In a bowing clockwork figure, a rod from below and a link to the upper body meet on one rivet, and this lever guides that rivet. It swings on a 1.95 mm stud fixed 8.2 mm behind the figure's waist hinge, between a shoulder and a clip 1.2 mm apart. The rivet has a 1.45 mm spigot that spreads to 2.3 mm. It moves 2.6 mm up and down from the hinge's level, and must stay within 0.3 mm of the hinge axis fore and aft, or bowing would upset the gesture. Rod and link pull against each other with up to 45 N if someone forces the figure. In a deep bow the link leans some 35° from the rod's line, and up to 40 N then reaches the lever. Each figure has two, which makes 1,000 a year, and they run unoiled indoors.

The length is the one size that matters. At 8.4 mm between holes, the rivet stands 0.2 mm past the hinge axis when the lever is level. At 2.6 mm up or down the lever has swung 18°, and 8.4 x cos 18° = 8.0 mm puts the rivet 0.2 mm short of it. The error is shared between both sides and stays inside 0.3 mm.

The lever is laser-cut from 1 mm DC01 steel, which leaves 0.2 mm of side play between shoulder and clip. The holes are reamed to 2.0 mm for the stud and 1.5 mm for the rivet. The ends have radii of 2.3 and 2.1 mm, so about 1.3 mm of metal surrounds each hole, and straight tangents join them. For a forced figure that leaves no margin: 40 N on the outer of the two wires, 2.3 mm from the middle of the sheet, bends the lever by 92 N mm. Across the stud's hole only 4.6 - 2.0 = 2.6 mm of metal is left, and in DC01, which may yield at 140 MPa, that folds at 140 x 2.6 x 1² / 4 = 91 N mm. The sheet must therefore change to HC340LA steel, also 1 mm thick: it yields at 340 MPa or more, and holds up to 221 N mm. Tinning keeps rust off.

CAD program (CadQuery, mm):

```python
"""Relay lever."""

import math
import cadquery as cq

ORIGIN = (0, 0)


def polar(centre, r, angle):
    return centre[0] + r * math.cos(math.radians(angle)), centre[1] + r * math.sin(math.radians(angle))


SHEET = 1
PIN_D = 2
RIVET_SPIGOT = 1.5
LEVER_END = 2.3
RELAY_L = 8.4


def bar(a, ra, b, rb):
    """The outline of a lever along x: two round ends joined by their common tangents."""
    spread = math.degrees(math.acos((ra - rb) / math.dist(a, b)))
    return (
        cq.Workplane("XY")
        .moveTo(*polar(a, ra, -spread))
        .lineTo(*polar(b, rb, -spread))
        .threePointArc(polar(b, rb, 0), polar(b, rb, spread))
        .lineTo(*polar(a, ra, spread))
        .threePointArc(polar(a, ra, 180), polar(a, ra, -spread))
        .close()
    )


outline = bar(ORIGIN, LEVER_END, (RELAY_L, 0), LEVER_END - 0.2)
thickness = SHEET
holes = [(ORIGIN, PIN_D), ((RELAY_L, 0), RIVET_SPIGOT)]

piece = outline.extrude(thickness)
for at, d in holes:
    piece = piece.cut(cq.Workplane("XY").moveTo(*at).circle(d / 2).extrude(thickness))

result = piece
```
